Between the sprayer's two handle tubes goes a small panel that the operator reads and works standing behind it. The datum is the upper bolt.

The tubes are upright, 25.4 mm in diameter and 184.6 mm apart inside. Each takes two M6 bolts from outside, the second 80 mm below the first. The panel may reach 70 mm above the datum and 110 mm below it, or 125 mm close to the tubes; under that a sensor looks out to the rear. It may stand up to 90 mm behind the bolts.

It carries:
- a pressure gauge, neck 42 mm, rim 52 mm, hoses to both sides behind it
- a ball cock with M12 neck, its lever 28 mm long
- a toggle switch, M12
- a charging socket, M16, best kept out of the spray from above
- one M5 screw in its top

Hands brush its edges all day. One per machine, 30 a year.

A standing operator looks down on it, so the face leans back by 15°. One blank of 1.5 mm S235 gives face, two cheeks and a top flange, laser-cut, folded and painted. It is tumbled first, because hands touch its edges.

The face is 184.6 mm wide, so the cheeks lie against the tubes, and 132 mm high. It ends about 97 mm below the upper bolt, and the cheeks, close to the tubes, about 117 mm below, clear of the sensor's view. The cheeks deepen from 38 mm at the top to 73 mm at the bottom, so that their edges on the machine's side stand upright along the tubes in spite of the lean.

The gauge sits at upper left in a 42.5 mm hole, the cock low in the middle with room for its lever, and the switch to its right. The charging socket goes into the right cheek, where it points sideways and no spray falls into it. The top flange has a 6.4 mm hole for an M5 clinch nut.

The model, in build123d:

```python
"""Valve panel, drawn with its face lying flat: y runs up the face and z out of it toward the operator.
The origin is the middle of the face's top edge; the brief's datum, the upper bolt, lies at y = -23.3, z = -29.0."""

from math import radians, sin, tan
from build123d import *

Z = Vector(0, 0, 1)
CUT = Mode.SUBTRACT
CLEAR = {3: 3.4, 4: 4.5, 5: 5.5, 6: 6.6, 8: 9, 12: 12.5, 18: 18.5}
CLINCH_HOLE = {4: 5.4, 5: 6.4, 6: 8.7}
RAIL_X = 105
THIN = 1.5
UPRIGHT_D = 25.4
UPRIGHT_Y = -300
PANEL_BOLT_Z = (590, 510)
VALVE_PANEL_AT, VALVE_PANEL_TILT, VALVE_PANEL_H = (0, -322, 620), 15, 132
VALVE_PANEL_X = RAIL_X - UPRIGHT_D / 2
GAUGE_AT, COCK_AT, SPRAY_SWITCH_AT = (-26, -36), (0, -100), (42, -84)
CHARGE_AT = (-100, -20)  # on the right cheek
VALVE_PANEL_DEPTH, TOP_SCREW_AT = 38, (GAUGE_AT[0], -29)
SWITCH_HOLE = 12.3


def rounding(before, corner, after, r):
    """Start, middle and end of the arc that rounds a corner."""
    u, v = (before - corner).normalized(), (after - corner).normalized()
    half = radians(u.get_angle(v)) / 2
    return corner + u * (r / tan(half)), corner + (u + v).normalized() * (r / sin(half) - r), corner + v * (r / tan(half))


def line_through(points, radii, closed=False):
    """Straights and arcs through corner points."""
    arcs = [rounding(points[k - 1], p, points[(k + 1) % len(points)], r) if r else (p, None, p) for k, (p, r) in enumerate(zip(points, radii))]
    edges = []
    for k, (start, middle, end) in enumerate(arcs):
        if middle is not None:
            edges.append(Edge.make_three_point_arc(start, middle, end))
        following = arcs[(k + 1) % len(arcs)][0]
        if (closed or k + 1 < len(arcs)) and (following - end).length > 1e-6:
            edges.append(Edge.make_line(end, following))
    return Wire(edges)


def sketch(corners):
    """A face from corners (x, y) or (x, y, radius)."""
    return Face(line_through([Vector(*c[:2]) for c in corners], [c[2] if len(c) > 2 else 0 for c in corners], closed=True))


def prism(plane, corners, start, end, mode=Mode.ADD):
    extrude(plane.offset(start) * sketch(corners), amount=end - start, dir=plane.z_dir, mode=mode)


def rounds(plane, d, centres, start, end, mode=Mode.ADD):
    with Locations(*[plane.location * Pos(u, v, (start + end) / 2) for u, v in centres]):
        Cylinder(d / 2, abs(end - start), mode=mode)


def holes(plane, d, centres, start=-1500, end=1500):
    rounds(plane, d, centres, start, end, CUT)


def bend_radius(t):
    return t


def corner_relief(t):
    return bend_radius(t) + t + 1


def fold(plane, line, t, start, end):
    """Sheet bent along a line in that plane and extruded; the metal lies to the left of the line."""
    points = [Vector(*p) for p in line]
    ways = [(b - a).normalized() for a, b in zip(points, points[1:])]
    near, far = [], []
    for p, u, v in zip(points, [ways[0], *ways], [*ways, ways[-1]]):
        turning, r = u.cross(v).Z, bend_radius(t)
        q = p + Z.cross(u + v) * (t / (1 + u.dot(v)))
        radii = (0, 0) if abs(turning) < 1e-9 else (r + t, r) if turning > 0 else (r, r + t)
        near.append((p.X, p.Y, radii[0]))
        far.append((q.X, q.Y, radii[1]))
    prism(plane, near + far[::-1], start, end)


VALVE_PANEL = Pos(VALVE_PANEL_AT) * Rot(90 - VALVE_PANEL_TILT, 0, 0)

x, depth, relief = VALVE_PANEL_X, VALVE_PANEL_DEPTH, corner_relief(THIN)
deep = depth + VALVE_PANEL_H * tan(radians(VALVE_PANEL_TILT))
bolts = [(VALVE_PANEL.inverse() * Pos(0, UPRIGHT_Y, z)).position for z in PANEL_BOLT_Z]
with BuildPart() as p:
    fold(Plane.XZ, [(x, -deep), (x, 0), (-x, 0), (-x, -deep)], THIN, relief, VALVE_PANEL_H)
    prism(Plane.YZ, [(0, -depth), (-VALVE_PANEL_H, -deep), (0, -deep)], -x, x, CUT)
    fold(Plane.YZ, [(0, -depth), (0, 0), (-depth, 0)], THIN, relief - x, x - relief)
    holes(Plane.XZ, CLINCH_HOLE[5], [TOP_SCREW_AT])
    holes(Plane.YZ, CLEAR[6], [(b.Y, b.Z) for b in bolts])
    holes(Plane.YZ, 16.3, [CHARGE_AT], 0, x)
    for d, at in ((42.5, GAUGE_AT), (SWITCH_HOLE, COCK_AT), (SWITCH_HOLE, SPRAY_SWITCH_AT)):
        holes(Plane.XY, d, [at])

result = p.part
```
